A robot travels on a floor track, and a cable chain feeds it. Between the two beams of one track segment the chain lies down and rolls up again. This part is the floor under it.

- Space between the beams: 276 mm wide, 2,000 mm long.
- Support: five flat cross bars, each 100 mm wide, 440 mm apart, the third at mid-length. Their ends are fillet-welded to the beams, which stand 20 mm higher.
- Each bar has two M6 threads, 122 mm to one side of the centreline and 62 mm to the other.
- The chain is 125 mm wide inside, runs midway between the two rows of threads and weighs about 5 kg/m.
- At one end bar, the chain's bracket is screwed down through this part.
- Nobody steps on it. The area is hosed down.
- 400 a year.

The chain needs a smooth floor without steps, so I make one flat sheet, with no folds to cross. At 1,996 × 260 mm it has 2 mm free at each end and 8 mm along each beam. With only 2 mm along the beams it would not lie flat: a bar's weld with 6 mm legs would reach 4 mm under each long edge. At 260 mm the sheet ends 2 mm short of the welds, and keeps 4.7 mm of steel outside the holes nearest to an edge.

The longest gap between bars is 340 mm. In 1.9 mm steel sheet, 260 mm wide, the chain's 0.05 N/mm causes a sag of 5 × 0.05 × 340⁴ / (384 × 210,000 × 149) = 0.28 mm, which the chain will not notice.

Ten 6.6 mm holes match the M6 threads. Those at the end bar are the same as the rest, so the chain's bracket clamps the sheet with its own screws.

The outline and holes are laser-cut from DC01, which needs no tool at 400 a year. The cut edges are broken so that they do not nick cables or hands, and powder coating protects the sheet from the wash water.

CAD program (build123d, mm):

```python
"""Track pan."""

from build123d import *

CLEAR = {3: 3.4, 4: 4.5, 5: 5.5, 6: 6.6, 8: 9, 10: 11, 12: 13.5, 16: 17.5, 20: 22}  # ISO 273 medium


def grid(xs, ys, zs):
    return [(x, y, z) for x in xs for y in ys for z in zs]


def row(pitch, count, middle=0):
    return [middle + pitch * (k - (count - 1) / 2) for k in range(count)]


SEGMENT = 2000
BEAM_W = 120
BEAM_Y = 198
FEET_X = row(440, 5)
TIE = (100, 2 * BEAM_Y - BEAM_W, 20)
TIE_X = FEET_X
PAN_SCREW_Y = (-122, 62)
SHEET = 1.9
PAN = (SEGMENT - 4, TIE[1] - 16)  # 8 free along each beam: the ties' welds have legs of 6
size = PAN
t = SHEET
corner = 4
holes = [(grid(TIE_X, PAN_SCREW_Y, [0]), CLEAR[6])]
at = (0, 0)

with BuildPart() as part:
    with BuildSketch():
        with Locations(at):
            RectangleRounded(*size, corner)
        for points, d in holes:
            with Locations(*[tuple(p)[:2] for p in points]):
                Circle(d / 2, mode=Mode.SUBTRACT)
    extrude(amount=t)

result = part.part
```
